A clamp's control has to know when its crank passes three positions, so three small targets ride on the flat inner face of the crank gear, two at 125 mm and one at 155 mm from its axis, which makes 180 a year. They pass flush M12 inductive sensors with a 4 mm range, whose faces are 7 mm from the gear's face; the side plate behind them is 8 mm from it. The gear turns at 18.3° a second in a greased, closed housing, and the signal must come at the same angle each time, however the target was fitted.

The height follows from the sensor. At 5 mm the target passes 2 mm from the sensor's face, well within its 4 mm range, while the bare gear stays 7 mm away and unseen. A target of 3 mm would pass at the very limit.

It is a round disc, so its edge lies in the same place whichever way it turns as its screw is tightened. At 22 mm across it covers the 12 mm sensor fully, and at 155 mm radius it takes 22/(155 x 0.32) = 0.44 s to pass, long enough for any controller.

One M6 countersunk screw holds it. The head sinks 3.7 mm and lies flush, because a raised head would use up the 2 mm gap.

Inductive sensors reach furthest on steel, so it is C45. It is turned, drilled, countersunk and parted off the bar in one go.

The model, in FreeCAD:

```python
"""Crank dog. Its edge meets a sensor in the side plate some degrees early, and the controller stops the motor a set time later."""

import FreeCAD as App
import Part
from FreeCAD import Vector

DOWN = Vector(0, 0, -1)
CLEARANCE = {3: 3.4, 4: 4.5, 5: 5.5, 6: 6.6, 8: 9, 10: 11, 12: 13.5, 16: 17.5, 20: 22}
DOG_D = 22
DOG_H = 5


def countersunk(shape, point, way, d, depth):
    hole = Part.makeCylinder(CLEARANCE[d] / 2, depth, point, way)
    sink = Part.makeCone(1.12 * d, d / 2, 0.62 * d, point, way)
    return shape.cut(hole).cut(sink)


part = Part.makeCylinder(DOG_D / 2, DOG_H)
rim = [e for e in part.Edges if abs(e.CenterOfMass.z - DOG_H) < 1e-6]
part = part.makeChamfer(0.5, rim)
part = countersunk(part, Vector(0, 0, DOG_H), DOWN, 6, DOG_H)

result = part.removeSplitter()
Part.show(result)
```
